Each end of a palletizing robot's two levelling rods swings on an overhung pin, fixed in the rod's eye and turning in a housing beside it, which makes 1,200 pins a year. Depths count from the housing's open face: a matched pair of tapered roller bearings, 35 bore, lies between 13 and 65 mm, held by an M35 × 1.5 lock nut 8 thick; a lip seal for a 42 mm shaft lies between 67 and 74, the housing ends at 76, and the eye, 76 mm across with a 43 bore and four M6 threads on a 55 circle in its far face, runs from 80 to 124. The rod pulls and pushes at the middle of the eye with 8 kN standing and 16 kN in hard stops, dust and splashes are usual, and a cap leaves 3 mm free above the open face.

The pin enters through the eye, so each land must be wider than everything that goes in before it. It steps from the 35 mm journal to a 41.94 seal land and a 43.05 press fit in the eye. A short taper leads from the seal's land to the press fit.

A head of 68 mm, 8 thick, stops the pin against the eye, and four M6 screws keep it from working out. The shoulder at 65 mm and the lock nut clamp the bearing pair between them. The thread ends level with the housing's face, under the cap.

The pin is 35 mm thick where it bends most, at the bearings' shoulder, 37 mm from the load: 16,000 × 37 / (π × 35³ / 32) = 141 MPa. A sharp corner at this shoulder would start cracks and couldn't be ground, so the corner has a radius of 0.8 mm, which clears the 1 mm corner of the bearing's bore. With this notch the stress peaks at about 2.2 × 141 = 310 MPa. 42CrMo4 heat-treated to 900 MPa carries that, as it bears about 400 MPa in reversed bending. All shapes are round but for the screw holes, so it is turned, then ground on its lands.

The model, in FreeCAD:

```python
"""Rod pin."""

import math
import FreeCAD as App
import Part
from FreeCAD import Vector

SLIP = 0.06
PRESS = 0.05
CONE = 0.02
CLEARANCE = {3: 3.4, 4: 4.5, 5: 5.5, 6: 6.6, 8: 9, 10: 11, 12: 13.5, 16: 17.5, 20: 22}
PAIR_D, PAIR_W = 35, 52  # the matched pair of tapered bearings: bore, width
NUT_ROOM = 13  # from the cap's face to the cones
SEAL_D = 42
HOUSING, EYE, HEAD, HEAD_PCD = 76, 44, 68, 55
PIVOT_GAP = 4
PIN_HEAD = 8
LAND_STEP = 1
SHOULDER_R = 0.8  # in the corner at the bearings' shoulder; the bearing's bore has 1 there


def polar(r, degrees):
    return r * math.cos(math.radians(degrees)), r * math.sin(math.radians(degrees))


def chamfered(profile):
    """A turned profile as plain points, its chamfers cut."""
    points = []
    for k, (r, z, *c) in enumerate(profile):
        here = Vector(r, 0, z)
        if not c:
            points.append(here)
            continue
        for q in (profile[k - 1], profile[(k + 1) % len(profile)]):
            way = (Vector(q[0], 0, q[1]) - here).normalize()
            points.append(here + way * c[0])
    return points


def journal_profile():
    """The seat of a pivot's bearings, and the nut's thread, which ends at the cap's face."""
    r, seat, under_nut = PAIR_D / 2, (PAIR_D + CONE) / 2, -NUT_ROOM - 5
    return [(seat, -NUT_ROOM - PAIR_W), (seat, under_nut - 2), (r, under_nut), (r, 0, 1.2), (0, 0)]


def pin_profile():
    """z = 0 at the cap's face. It is pressed into its eye up to the head, and a taper leads on to the seal's land."""
    seat, land = (SEAL_D + LAND_STEP + PRESS) / 2, (SEAL_D - SLIP) / 2
    shank = [(seat, head), (seat, head + EYE), (land, head + EYE + PIVOT_GAP), (land, shoulder, 1)]
    return [(0, head - PIN_HEAD), (HEAD / 2, head - PIN_HEAD, 1.5), (HEAD / 2, head, 0.5), *shank, *journal_profile()]


head = -HOUSING - PIVOT_GAP - EYE
shoulder = -NUT_ROOM - PAIR_W

points = chamfered(pin_profile())
section = Part.Face(Part.makePolygon(points + points[:1]))
piece = section.revolve(Vector(0, 0, 0), Vector(0, 0, 1), 360)

rings = [e for e in piece.Edges if isinstance(e.Curve, Part.Circle) and abs(e.Curve.Center.z - shoulder) < 0.01]
corner = min(rings, key=lambda e: e.Curve.Radius)  # the inner ring is the corner; the outer is the land's chamfer
piece = piece.makeFillet(SHOULDER_R, [corner])

holes = []
for k in range(4):
    x, y = polar(HEAD_PCD / 2, 45 + 90 * k)
    holes.append(Part.makeCylinder(CLEARANCE[6] / 2, PIN_HEAD + 2, Vector(x, y, head - PIN_HEAD - 1)))

result = piece.cut(holes)
Part.show(result)
```
